- Needed: 40 a year, four to a survey rover.
- A round post, 40 mm across, stands square on the hull's side and carries a rubber buffer that ends the swing of a wheel unit. This part props the post, so that the thin wall needn't take its bending.
- Heights are over the ground, depths from the wall's outer face. The wall is 4 mm aluminium 5052. Its side runs from 254 to 712 mm, with a bend of 9 mm outside radius at the bottom. At the top a rim turns outward, its underside at 708 mm, with a 5 mm inside radius.
- Post axis at 659 mm. Its collar will be turned to suit this part.
- The hull's front end is 50 mm from the post's axis. The wheel unit passes 46 mm off the wall.
- Load: 7.5 kN, upward within 14° of vertical, 75 mm off the wall.
- Mud and rain.

The post needs a second hold well away from the wall. A folded channel gives one: its web stands 34 mm out, 12 mm clear of the wheel unit, and the post passes through it.

With the wall and the web as the two holds, the web takes 7.5 × 77 / 34 = 17 kN along its length. The channel therefore runs the full flat of the wall, from 263 to 703 mm, just between the two bends. That gives 2 × 440 mm of weld at about 19 N/mm.

Sheet of 4 mm 5052 matches the wall for welding. The channel is 76 mm wide, which leaves 12 mm to the hull's end. The hole is 40.6 mm, 0.3 mm of room a side for a post that is welded in. One laser-cut blank with two folds makes it, and the same part serves all four places.

The model, in FreeCAD:

```python
"""Stop rib."""

import FreeCAD as App
import Part
from FreeCAD import Vector

HULL_T = 4
BEND_R = 5
EDGE_BREAK, SHORT_EDGE = 0.3, 20  # the cut edges of large sheets that a hand reaches are brushed to this break before folding; small pieces are tumbled
PIVOT_Z = 525
ROCK = 15
CASE = [(130, -265), (420, -320), (564, -320), (620, -242), (620, -170), (65, 135)]
BUFFER_X = 220
BUFFER_D = 66
BUFFER_CORE = 40
STOP_RIB = (76, 34)
STOP_RIB_Z = (263, 703)


def bent(width, depth, length, radius):
    """A block from y = 0 with its two upright edges at y = depth rounded."""
    block = Part.makeBox(width, depth, length, Vector(-width / 2, 0, 0))
    corners = [e for e in block.Edges
               if abs(e.CenterOfMass.y - depth) < 1e-6 and abs(e.CenterOfMass.z - length / 2) < 1e-6]
    return block.makeFillet(radius, corners)


def break_edges(sheet, length):
    """Chamfers outline, windows and slots on both sides; round holes and the short steps beside a flange stay square."""
    edges = []
    for e in sheet.Edges:
        c = e.CenterOfMass
        at_end = abs(c.z) < 1e-6 or abs(c.z - length) < 1e-6
        if e.Length > SHORT_EDGE + 0.1 and (at_end or abs(c.y) < 1e-6):
            edges.append(e)
    return sheet.makeChamfer(EDGE_BREAK, edges)


def buffer_height():
    """Where a buffer stands over the pivot, so that the chain case meets it at the end of the pod's swing."""
    a, b = Vector(*CASE[-2], 0), Vector(*CASE[-1], 0)
    way = (b - a).normalize()
    normal = Vector(way.y, -way.x, 0)
    rocked = App.Rotation(Vector(0, 0, 1), ROCK).multVec(normal)
    return (normal.dot(b) + BUFFER_D / 2 - rocked.x * BUFFER_X) / rocked.y


def make_stop_rib():
    """A channel that stands on the hull's side with its edges at y = 0 and its lower end, 263 mm over the ground, at z = 0; the stop post goes through its web."""
    width, depth = STOP_RIB
    length = STOP_RIB_Z[1] - STOP_RIB_Z[0]
    outside = bent(width, depth, length, BEND_R + HULL_T)
    inside = bent(width - 2 * HULL_T, depth - HULL_T, length, BEND_R)
    hole_z = PIVOT_Z + round(buffer_height(), 1) - STOP_RIB_Z[0]
    hole = Part.makeCylinder((BUFFER_CORE + 0.6) / 2, HULL_T, Vector(0, depth - HULL_T, hole_z), Vector(0, 1, 0))
    return break_edges(outside.cut(inside).cut(hole), length)


result = make_stop_rib()
Part.show(result)
```
